A lander's battery housing is a painted aluminium tube, Ø270 mm and about 100 kg, which lies in two lower cradles; the part wanted closes one of them from above and must hold half the housing at twice its weight, 1.0 kN in any direction across the tube (end stops on the frame hold it lengthwise), without scratching the coating or joining the tube electrically to the frame. From the tube's axis, the lower cradle's top face lies 10 mm down, with M12 steel threads 175 mm to either side that run from 15 to 35 mm below that face. There is room for 230 mm above the axis and 270 mm to each side, the place is under sea water for a year, and eight are needed annually.

Scratches and electrical contact both rule out metal against the tube, so the cradle is HDPE, milled from 60 mm plate with a Ø270 mm seat.

Its lower face stops 10 mm above the axis. That leaves a 20 mm gap to the lower half, so the bolts squeeze the tube and never just close two faces.

The arch is 25 mm thick at its crown. Even if the tube pressed only there, 1.0 kN × 350 mm/4 = 88 N m over 60 × 25²/6 = 6,250 mm³ would give 14 MPa, and HDPE yields at about 25 MPa. A 25 mm radius joins the arch to its ears.

The ears are 80 mm high and take Ø13.5 mm holes 350 mm apart. An M12 × 140 bolt with a 3 mm washer then ends 37 mm below the lower half's face, past the whole of the steel thread.

The part in OpenSCAD (millimetres):

```openscad
// Upper cradle. Its origin lies on the housing's axis; y points up and z along the housing.

$fn = 360;
eps = 0.01;

CLEAR_12 = 13.5;
BATTERY_D = 270;
CRADLE_PITCH = 350;
CRADLE_L = 400;
CRADLE_T = 60;
CRADLE_GAP = 20;
CRADLE_EAR = 80;
CRADLE_BACK = 25;

EAR_TOP = CRADLE_GAP / 2 + CRADLE_EAR;
CRADLE_R = BATTERY_D / 2 + CRADLE_BACK;

module outline() {
    difference() {
        // Fillets between the back and the ears
        offset(r = -CRADLE_BACK) offset(delta = CRADLE_BACK) union() {
            circle(CRADLE_R);
            square([CRADLE_L, 2 * EAR_TOP], center = true);
        }
        // Everything below the gap's upper face
        translate([-CRADLE_L / 2 - 1, -CRADLE_R - 1])
            square([CRADLE_L + 2, CRADLE_R + 1 + CRADLE_GAP / 2]);
        circle(BATTERY_D / 2);
    }
}

// Cuts a pair of holes down from the ears' tops
module across(pitch, top, d, depth) {
    for (s = [-1, 1])
        translate([s * pitch / 2, top + eps, 0])
            rotate([90, 0, 0])
                cylinder(d = d, h = depth + eps);
}

difference() {
    linear_extrude(height = CRADLE_T, center = true) outline();
    across(CRADLE_PITCH, EAR_TOP, CLEAR_12, CRADLE_EAR + 6);
}
```
